A toroidal transformer lies flat in a steel case, held by one central M8 bolt from below. This part passes the bolt's pull to the top of the toroid. Datum: the top face of the upper rubber pad, on the bolt's axis.

- The pad is 104 mm across with a 55 bore, and 2 thick.
- Bolt tension: 700 N.
- The bolt ends 10 mm above the datum. It takes a washer 16 across and 1.6 thick, and a locknut 9.2 high that must be fully on the thread.
- Under the pad, the toroid's bore is 36 mm wide and flares to the top face with a radius of 19. Nothing may touch the windings there.
- Cooling air enters the bore through eight 9 mm holes in the base and must leave at the top through at least the same area.
- Earthed sheet metal lies at least 13 mm above, round a 124 x 82 window. Only its folded edges, 71 mm or more from the axis, hang lower. Touching it would close a shorted turn round the core.
- Indoors; 10,000 a year.

A flat plate fails on bolt length. At 1.5 mm thick it would put the nut's top at 1.5 + 1.6 + 9.2 = 12.3 mm, and the bolt ends at 10. So I sink the middle by 5.5 mm. The nut's top then comes to 6.8, with thread to spare and well below the earthed sheet.

The sunk middle goes into the flare of the toroid's bore and stays about 4 mm from the windings. Its cone also makes the thin sheet much stiffer than a flat disc between nut and pad.

The rim is flat out to 96 mm. The flare leaves the pad backed by the toroid only from 2 x (18 + 19) = 74 mm outward. That gives π/4 x (96² - 74²) = 2940 mm², so 700 N press with only 0.24 MPa.

Eight 9 mm holes on a 36 mm circle match the air holes in the base. They lie in the cone, outside the washer and inside the pad's bore, so neither covers them.

The piece is drawn from 1.5 mm DC01, a soft steel that takes this shallow form in one stroke, then pierced and zinc plated.

The model, in CadQuery:

```python
"""Clamp dish."""

import math

import cadquery as cq

CLEAR = {3: 3.4, 4: 4.5, 5: 5.5, 8: 9}
DISH_D, DISH_T, DISH_DEPTH, DISH_FLOOR_D, DISH_MOUTH_D, DISH_BEND_R = 96, 1.5, 5.5, 21, 52, 6
AIR_HOLE_D, AIR_HOLE_R, AIR_HOLE_COUNT = 9, 18, 8  # cooling air leaves the toroid's bore through them


def dish_section(bore, d):
    """The edge of the bent dish, DISH_T thick, from the bore to the rim."""
    rim, floor = DISH_T / 2, DISH_T / 2 - DISH_DEPTH
    slope = math.atan2(rim - floor, (DISH_MOUTH_D - DISH_FLOOR_D) / 2)
    radius = DISH_BEND_R + DISH_T / 2
    setback = radius * math.tan(slope / 2)

    # centres of the two bends
    floor_x, floor_z = DISH_FLOOR_D / 2 - setback, floor + radius
    mouth_x, mouth_z = DISH_MOUTH_D / 2 + setback, rim - radius

    def floor_bend_end(r):
        return floor_x + r * math.sin(slope), floor_z - r * math.cos(slope)

    def mouth_bend_end(r):
        return mouth_x - r * math.sin(slope), mouth_z + r * math.cos(slope)

    inner, outer = DISH_BEND_R, DISH_BEND_R + DISH_T
    return (
        cq.Workplane("XZ")
        .moveTo(bore / 2, floor + DISH_T / 2)
        .lineTo(floor_x, floor + DISH_T / 2)
        .tangentArcPoint(floor_bend_end(inner), relative=False)
        .lineTo(*mouth_bend_end(outer))
        .tangentArcPoint((mouth_x, rim + DISH_T / 2), relative=False)
        .lineTo(d / 2, rim + DISH_T / 2)
        .lineTo(d / 2, rim - DISH_T / 2)
        .lineTo(mouth_x, rim - DISH_T / 2)
        .tangentArcPoint(mouth_bend_end(inner), relative=False)
        .lineTo(*floor_bend_end(outer))
        .tangentArcPoint((floor_x, floor - DISH_T / 2), relative=False)
        .lineTo(bore / 2, floor - DISH_T / 2)
        .close()
    )


air_holes = (
    cq.Workplane("XY", origin=(0, 0, -DISH_DEPTH - 1))
    .polarArray(AIR_HOLE_R, 0, 360, AIR_HOLE_COUNT)
    .circle(AIR_HOLE_D / 2)
    .extrude(DISH_DEPTH + DISH_T + 2)
)

dish = dish_section(CLEAR[8], DISH_D).revolve(360, (0, 0, 0), (0, 1, 0)).cut(air_holes)

result = dish
```
